A drone's camera tilts by hand from level to straight down and must stay there by friction. You design the front half of its housing. Origin on the tilt axis, x along it, z along the line of sight, y downward when level, in mm.

- Camera: body 8.5 square, z -2 to 1; lens 7.0 in diameter, up to z 7.4.
- Back half: meets yours at z 0 and is never opened again. It has 1.2 pegs, 1.5 high, at (5.9, 3.7) and (-5.9, -3.7), and carries half of each pivot.
- Drone's nose: two walls from x ±9.0 to ±10.2, with 4.2 wide slots for the pivots. An O-ring, 4 x 1, goes on each pivot, to be squeezed by a fifth against the wall.
- Level stop: a fixed tongue 4 wide, z 6.7 to 7.8, its edge at y -4.77.
- Straight-down stop: a wall 8.1 from the axis, on the side that y then faces.

Loads are finger pushes. 100,000 a year.

Splitting the housing on the tilt axis puts half of each pivot in each piece, so both halves mould in ABS without slides. The pivots are 4 mm thick and reach x ±10.8, through the walls. Shoulders at ±8.2 leave 0.8 mm for the 1 mm O-rings, which is the squeeze asked for.

The halves never open again, so I weld them by ultrasound. The 1.1 mm rim carries a ridge 0.5 wide and 0.35 mm high that melts first. Peg holes line the halves up, and ribs inside hold the camera against the back half. They don't keep it upright, though, so a block stands in each of the four corners. Blocks in the two peg corners alone would stop its square body turning one way only, and the other way it could roll about 9° before it met the housing, which would tilt the picture. Where the four pass the body they lie 4.28 mm from the middle in x, 0.03 mm clear of it, so it can roll by about half a degree at most.

Both stops come from features with another use. The round bezel that guards the lens meets the tongue when the camera is level. A thumb tab, 1.2 mm thick and reaching 8.1 mm from the axis, turns the camera and meets the wall when it looks straight down.

CAD program (FreeCAD, mm):

```python
"""Camera front."""

import math
import FreeCAD as App
import Part
from FreeCAD import Vector

WALL = 1.1
DRAFT, SKIN_DRAFT, RIB_DRAFT = 1, 2, 0.6
SIDES = (1, -1)
CAMERA_BOX = (16, 12, 6)
CAMERA_R = 2.5
BEZEL = (9.2, 7.8)
TRUNNION_D, TRUNNION_END, THRUST_FACE, O_RING = 4, 10.8, 8.2, (4, 1)
SENSOR, LENS, SENSOR_BACK, CAMERA_PEG = (8.5, 3), (7, 6.4), -2, (5.9, 3.7, 1.2)
THUMB_TAB = (1.2, 8.1, 4)
BEAD = (0.5, 0.35, 0.06)  # width, height and tip of the energy director of an ultrasonic weld


def tan(degrees):
    return math.tan(math.radians(degrees))


def flipped(plan, x=1, y=1):
    x0, x1, y0, y1, r = plan
    return (*sorted((x * x0, x * x1)), *sorted((y * y0, y * y1)), r)


def box(x0, x1, y0, y1, r=0):
    return (x0, x1, y0, y1, r)


def centred(w, h, r=0):
    return box(-w / 2, w / 2, -h / 2, h / 2, r)


def inset(plan, by):
    """The outline moved inward."""
    x0, x1, y0, y1, r = plan
    return box(x0 + by, x1 - by, y0 + by, y1 - by, r and max(r - by, 0.15))


def outline(plan, z):
    """A wire of straight sides and rounded corners."""
    x0, x1, y0, y1, r = plan
    if not r:
        return Part.makePolygon([Vector(x0, y0, z), Vector(x1, y0, z), Vector(x1, y1, z), Vector(x0, y1, z), Vector(x0, y0, z)])
    runs = []
    for x, y, start in ((x0 + r, y0 + r, 180), (x1 - r, y0 + r, 270), (x1 - r, y1 - r, 0), (x0 + r, y1 - r, 90)):
        angles = [math.radians(start + a) for a in (0, 45, 90)]
        runs.append([Vector(x + r * math.cos(a), y + r * math.sin(a), z) for a in angles])
    edges = []
    for (start, middle, end), after in zip(runs, runs[1:] + runs[:1]):
        edges.append(Part.Arc(start, middle, end).toShape())
        edges.append(Part.LineSegment(end, after[0]).toShape())
    return Part.Wire(edges)


def prism(plan, z0, z1, draft=DRAFT):
    """A drafted block: the outline lies at z0 and narrows toward z1."""
    return Part.makeLoft([outline(plan, z0), outline(inset(plan, abs(z1 - z0) * tan(draft)), z1)], True, True)


def melt_layer(wall):
    """How thick an energy director spreads over a wall."""
    width, high, tip = BEAD
    return (width + tip) / 2 * high / wall


def energy_director(part, plan, wall, z, way):
    """The ridge of an ultrasonic weld, drawn as moulded. The rim stands back from the seam z by the layer that the ridge melts into."""
    width, high, tip = BEAD
    foot = z - way * melt_layer(wall)
    slope = math.degrees(math.atan2((width - tip) / 2, high))
    melt = prism(inset(plan, -0.05), foot, z, 0).cut(prism(inset(plan, wall + 0.01), foot, z, 0))
    ridge = prism(inset(plan, (wall - width) / 2), foot, foot + way * high, slope)
    ridge = ridge.cut(prism(inset(plan, (wall + width) / 2), foot, foot + way * high, -slope))
    return part.cut(melt).fuse(ridge).removeSplitter()


def edges_at(shape, z):
    return [e for e in shape.Edges if all(abs(v.Z - z) < 1e-4 for v in e.Vertexes)]


CAMERA_PEGS = [(CAMERA_PEG[0], CAMERA_PEG[1]), (-CAMERA_PEG[0], -CAMERA_PEG[1])]
CAMERA_PLAN = centred(*CAMERA_BOX[:2], CAMERA_R + 0.5)


def camera_half(way):
    """Half of the housing, with half of each trunnion; z is the line of sight."""
    w, h, deep = CAMERA_BOX
    room = prism(inset(CAMERA_PLAN, WALL), 0, way * (deep - WALL))
    room = room.makeFillet(CAMERA_R - WALL, edges_at(room, way * (deep - WALL)))
    for side in SIDES:  # ribs that clamp the module, and four corners that keep it from turning either way
        rib = flipped(box(LENS[0] / 2 + 0.1, LENS[0] / 2 + 0.2 + WALL, -h, h), side)
        room = room.cut(prism(rib, way * deep, SENSOR_BACK + SENSOR[1] * (way > 0), RIB_DRAFT))
        for sy in SIDES:
            corner = flipped(box(SENSOR[0] / 2 - 0.02, w, 2.4, h), side, sy)
            room = room.cut(prism(corner, way * deep, 0, RIB_DRAFT))
    part = prism(CAMERA_PLAN, 0, way * deep, SKIN_DRAFT)
    part = part.makeFillet(CAMERA_R, edges_at(part, way * deep))
    for d, end in ((O_RING[0] + 2.6 * O_RING[1], THRUST_FACE), (TRUNNION_D, TRUNNION_END)):
        trunnion = Part.makeCylinder(d / 2, 2 * end, Vector(0, 0, -end))
        trunnion.rotate(Vector(0, 0, 0), Vector(0, 1, 0), 90)
        part = part.fuse(trunnion)
    part = part.common(Part.makeBox(40, 40, 20, Vector(-20, -20, min(0, way * 20))))
    return part.cut(room).removeSplitter()


part = camera_half(1)
bezel_z = CAMERA_BOX[2] - 0.8
bezel_r = (BEZEL[0] + 0.4) / 2
bezel_high = BEZEL[1] - bezel_z
part = part.fuse(Part.makeCone(bezel_r, bezel_r - bezel_high * tan(SKIN_DRAFT), bezel_high, Vector(0, 0, bezel_z)))
part = part.cut(Part.makeCylinder((LENS[0] + 0.1) / 2, BEZEL[1] - 1.5, Vector(0, 0, 1.5)))
part = part.fuse(prism(box(-THUMB_TAB[0] / 2, THUMB_TAB[0] / 2, CAMERA_BOX[1] / 2 - 0.8, THUMB_TAB[1]), 0, THUMB_TAB[2], RIB_DRAFT))  # stops it looking straight down
part = part.removeSplitter()
for x, y in CAMERA_PEGS:
    part = part.cut(Part.makeCylinder((CAMERA_PEG[2] + 0.05) / 2, 2, Vector(x, y, 0)))
part = energy_director(part, CAMERA_PLAN, WALL, 0, -1)

result = part
Part.show(result)
```
